- The core of a two-faced clipless pedal: it turns on the spindle and carries a binding on each face.
- Datum: spindle axis, middle of the pedal; y toward the crank, x to the rear, z up.
- Binding frames: 2 mm sheet, seated at z = ±7.5, each on four M4 screws at x ±10.25, y ±21. Humps in their rails have undersides at z = ±9, x = 0.
- Riveted jaw pins at x 17.7, z -0.5 and opposite, ending at y ±17.8. The frames' ears that hold them bend down from the seats at y ±20, with a 3 mm inside radius.
- Bore: ball bearing 13 x 5 mm from y -21 to -16; bush 10 x 8 mm from y -8 to 0; M14 x 1 parts screwed in at both ends, one seating at y 29.5.
- Cage round it swings 13 degrees. Its stops, at x ±13.3, y 25.9 to 29.9 and 4 mm below the axis when level, press with 1.9 kN.
- A 1.2 mm spring leg hooks into the outer end at x 2.4, z -8.
- 900 N on either end of the binding, margin 1.5.
- 50,000 a year, outdoors.

The load sits at the two ends and the bush in the middle, so the shape is two screw blocks joined by a waisted barrel. With 900 N 18 mm outside the bush, the waist bends with 16 N m. It is 14.2 mm across, and just past the bush's land its bore is 11 mm, so that is at most about 90 MPa; die-cast A380 yields at 160, a margin of 1.8.

Casting suits 50,000 a year and forms the blocks, sole pads and lugs at once. The die parts through the spindle's axis, with 3 degrees of draft. The saddles' ends and flanks, the end walls of the ear notches and the wings' outer edges lean at least as much: upright, they would drag on the die over heights of up to 1.2 mm. The slot for the spring's leg widens toward the outer end instead, for a core drawn out there. The bearing seats and threads are then machined. A 9 mm land stops the bush, and a funnel leads it in.

The M4 holes run right through, so one hole serves both faces. Saddles fill the space under the rails' humps. The blocks' wings overlap the ends of the jaw pins, half a millimetre away, so a loose rivet can't let a pin out. Of the two stop lugs, one has a flat underside for the level cage and the other slopes 13 degrees for the cage at rest.

The model, in CadQuery:

```python
"""Body."""

import cadquery as cq

STOP_Z = -4
POP_UP = 13
BODY_OUT, BODY_IN, BLOCK_X, BLOCK_Y, PAD_Y = -26.8, 29.5, 22, 18.3, (19, 25.4)
INNER_BLOCK, OUTER_BLOCK = (20.4, 25.6), (21.6, 26.2)  # where the wings and the middle end
WAIST_D, BARREL_D, NECK_D, PANEL_W, PANEL_H, BODY_DRAFT = 14.2, 17.4, 20, 6.4, 0.4, 3
BLEND_D, BLEND_FROM = 23, 0.88  # the barrel flares into the screw blocks, from this share of its length
SEAT_Z, PAD_Z, PAD_R, LUG_X, LUG_L, LUG_Z = 7.5, 11.3, 0.4, 15.7, 7.8, 4
WING = [(14.3, -SEAT_Z), (18.5, 2), (21.7, 5), (21.5, SEAT_Z)]  # the outer edge leans for the die
SOLE_PAD = [(2.9, PAD_Y[0] + 0.1, 0.6), (6.1, PAD_Y[1] - 1.2, 0.6), (6.1, PAD_Y[1], 0.6)]
SADDLE, SADDLE_W, SADDLE_L = [(5, 7.4), (1, 9), (-1, 9), (-5, 7.4)], 9.8, 8  # carries the hump of the rail; width and length before draft
EAR_ROOM, EAR_ROOM_X = [(18, 6.2, 0), (20.2, 7.6, -0.08), (18, 7.6, -0.08)], 14.6  # clears the bend of the pin ear; its end wall leans for the die
SCREW_X = 10.25
SCREW_Y = 21
SCREW_D = 4
SCREWS = [(x, y) for x in (-SCREW_X, SCREW_X) for y in (-SCREW_Y, SCREW_Y)]
SCREW_BOSS_D, LEAD_IN_D, LEAD_IN_DEPTH = 8, 5.2, 0.8  # round the tapped holes and cast into their mouths
BEARING_Y = -21
BEARING_W = 5
BEARING_D = 13
SHOULDER_Y = BEARING_Y + BEARING_W
MID_BUSH_Y = (-8, 0)
MID_BUSH_D = 10
LAND_D, LAND_Y = 9, MID_BUSH_Y[1] + 1.5
END_THREAD, END_PITCH, BORE_D, CAP_TAPPED_Y, COLLAR_TAPPED_Y, COUNTERBORE = 14, 1, 11, -19.8, 17, 2
CORE_Y = COLLAR_TAPPED_Y - 2 * END_PITCH
BORE_STEPS = [(0, BODY_OUT), (END_THREAD, CAP_TAPPED_Y), (BEARING_D, SHOULDER_Y), (MID_BUSH_D, MID_BUSH_Y[1]), (LAND_D, LAND_Y), (BORE_D, CORE_Y),
              (END_THREAD - END_PITCH, COLLAR_TAPPED_Y), (END_THREAD, BODY_IN - COUNTERBORE), (END_THREAD + 0.1, BODY_IN)]
FUNNEL = [(0, SHOULDER_Y), (BORE_D / 2, SHOULDER_Y), (LAND_D / 2, MID_BUSH_Y[0]), (0, MID_BUSH_Y[0])]  # leads the middle bush into its seat
RAIL_Y = 14.3
POP_R = 8
POP_BEND = 2.4
POP_LEG = 2.4
POP_HOLE = 1.4


def outline(corners):
    """A face through corners (x, y) or (x, y, radius)."""
    points = [c[:2] for c in corners]
    sketch = cq.Sketch().polygon(points + points[:1])
    for x, y, radius in (c for c in corners if len(c) > 2):
        sketch = sketch.vertices(cq.selectors.NearestToPointSelector((x, y, 0))).fillet(radius).reset()
    return sketch


def mirrored(corners):
    """The same corners on the other side of the x axis, run through backward."""
    return [(x, -y, *r) for x, y, *r in reversed(corners)]


def half_turn(corners):
    """The same corners on the pedal's other face."""
    return [(-x, -y, *r) for x, y, *r in corners]


def turned(corners):
    """A solid about the spindle's axis, through corners (radius, y)."""
    return cq.Workplane("XY").polyline(corners).close().revolve(360, (0, 0, 0), (0, 1, 0))


def spring_slot():
    """Takes the pop-up spring's leg as the body is lowered into the cage"""
    return (
        cq.Workplane("XZ", origin=(0, BODY_OUT + POP_LEG + 0.1, 0))
        .center(POP_BEND, -POP_R - 2.5)
        .slot2D(5 + POP_HOLE, POP_HOLE, 90)
        .extrude(POP_LEG + 1, taper=-BODY_DRAFT)
    )


def screw_block(tip, back):
    """One end of the body, drawn on the crank side; tip and back are where its wings and its middle end."""
    wings = cq.Workplane("XZ").placeSketch(outline(WING + half_turn(WING))).extrude(BODY_IN, both=True)
    pads = (
        cq.Workplane("XY", origin=(0, 0, -PAD_Z))
        .placeSketch(outline(SOLE_PAD + half_turn(mirrored(SOLE_PAD))))
        .extrude(PAD_Z + 1.2 - SEAT_Z, taper=-BODY_DRAFT)
        .mirror("XY", union=True)
    )
    saddle = (
        cq.Workplane("XY", origin=(0, PAD_Y[0] + 1 - SADDLE_L / 2, 0))
        .rect(SADDLE_W, SADDLE_L)
        .extrude(PAD_Z, both=True, taper=BODY_DRAFT)
        .intersect(cq.Workplane("XZ").placeSketch(outline(SADDLE + half_turn(SADDLE))).extrude(BODY_IN, both=True))
    )
    bosses = (
        cq.Workplane("XY")
        .pushPoints([(-SCREW_X, SCREW_Y), (SCREW_X, SCREW_Y)])
        .circle(SCREW_BOSS_D / 2)
        .extrude(SEAT_Z, both=True, taper=BODY_DRAFT)
    )
    ear_room = cq.Workplane("YZ", origin=(EAR_ROOM_X, 0, 0)).polyline(EAR_ROOM).close().extrude(BLOCK_X)
    return (
        cq.Workplane("XY")
        .placeSketch(outline([(-BLOCK_X, BLOCK_Y), (BLOCK_X, BLOCK_Y), (BLOCK_X, tip), (SCREW_X + 0.25, back, 3),
                              (-SCREW_X - 0.25, back, 3), (-BLOCK_X, tip)]))
        .extrude(SEAT_Z, both=True, taper=BODY_DRAFT)
        .intersect(wings)
        .union(pads)
        .faces("<Z or >Z").edges().fillet(PAD_R)
        .union(saddle)
        .union(bosses)
        .cut(ear_room)
        .cut(ear_room.rotate((0, 0, 0), (0, 1, 0), 180))
    )


def body_casting():
    # of the two lugs, one meets a stop of the cage at rest, the other when the cage is trodden level
    above_stop = (
        cq.Workplane("XY", origin=(0, 0, STOP_Z))
        .box(4 * BLOCK_X, 4 * BLOCK_X, BLOCK_X, centered=(True, True, False))
        .rotate((0, 0, 0), (0, 1, 0), -POP_UP)
    )
    lugs = (
        cq.Workplane("XY", origin=(0, BODY_IN - 4, 0))
        .placeSketch(cq.Sketch().rect(2 * LUG_X, LUG_L).vertices().fillet(0.6).reset())
        .extrude(LUG_Z, both=True, taper=BODY_DRAFT)
        .intersect(above_stop)
    )

    # the blends from barrel to screw blocks end at the frames' seats
    waist = cq.Edge.makeThreePointArc(
        cq.Vector(BARREL_D / 2, -BLOCK_Y, 0), cq.Vector(WAIST_D / 2, 0, 0), cq.Vector(BARREL_D / 2, BLOCK_Y, 0)
    )
    start = waist.positionAt(BLEND_FROM)
    blend = cq.Edge.makeTangentArc(start, waist.tangentAt(BLEND_FROM), cq.Vector(BLEND_D / 2, BLOCK_Y + 0.5, 0))
    middle = blend.positionAt(0.5)
    blends = (
        cq.Workplane("XY")
        .moveTo(0, start.y)
        .lineTo(start.x, start.y)
        .threePointArc((middle.x, middle.y), (BLEND_D / 2, BLOCK_Y + 0.5))
        .lineTo(0, BLOCK_Y + 0.5)
        .close()
        .revolve(360, (0, 0, 0), (0, 1, 0))
        .mirror("XZ", union=True)
        .intersect(cq.Workplane("XY").box(2 * BLOCK_X, 2 * BODY_IN, 2 * SEAT_Z))
    )

    barrel = (
        cq.Workplane("XY")
        .moveTo(BARREL_D / 2, -BLOCK_Y)
        .threePointArc((WAIST_D / 2, 0), (BARREL_D / 2, BLOCK_Y))
        .lineTo(BARREL_D / 2, PAD_Y[1] - 0.2)
        .lineTo(NECK_D / 2, PAD_Y[1] - 0.1)
        .lineTo(NECK_D / 2, BODY_IN)
        .lineTo(0, BODY_IN)
        .lineTo(0, BODY_OUT)
        .lineTo(NECK_D / 2, BODY_OUT)
        .lineTo(NECK_D / 2, 0.1 - PAD_Y[1])
        .lineTo(BARREL_D / 2, 0.2 - PAD_Y[1])
        .close()
        .revolve(360, (0, 0, 0), (0, 1, 0))
    )
    # name panel
    panel = (
        cq.Workplane("XY")
        .rect(PANEL_W, 2 * RAIL_Y)
        .extrude(WAIST_D / 2 + PANEL_H, both=True, taper=BODY_DRAFT)
    )
    lead_ins = (
        cq.Workplane("XY", origin=(0, 0, -SEAT_Z))
        .pushPoints(SCREWS)
        .circle(LEAD_IN_D / 2)
        .extrude(LEAD_IN_DEPTH, taper=30)
        .mirror("XY", union=True)
    )
    return (
        barrel
        .union(panel)
        .union(screw_block(*INNER_BLOCK))
        .union(screw_block(*OUTER_BLOCK).mirror("XZ"))
        .union(lugs)
        .union(blends)
        .cut(spring_slot())
        .cut(lead_ins)
    )


bore = [(0, BODY_OUT)]
for (_, start), (d, end) in zip(BORE_STEPS, BORE_STEPS[1:]):
    bore += [(d / 2, start), (d / 2, end)]
bore.append((0, BODY_IN))

screw_holes = cq.Workplane("XY").pushPoints(SCREWS).circle(SCREW_D / 2).extrude(PAD_Z, both=True)

result = body_casting().cut(turned(bore)).cut(turned(FUNNEL)).cut(screw_holes)
```
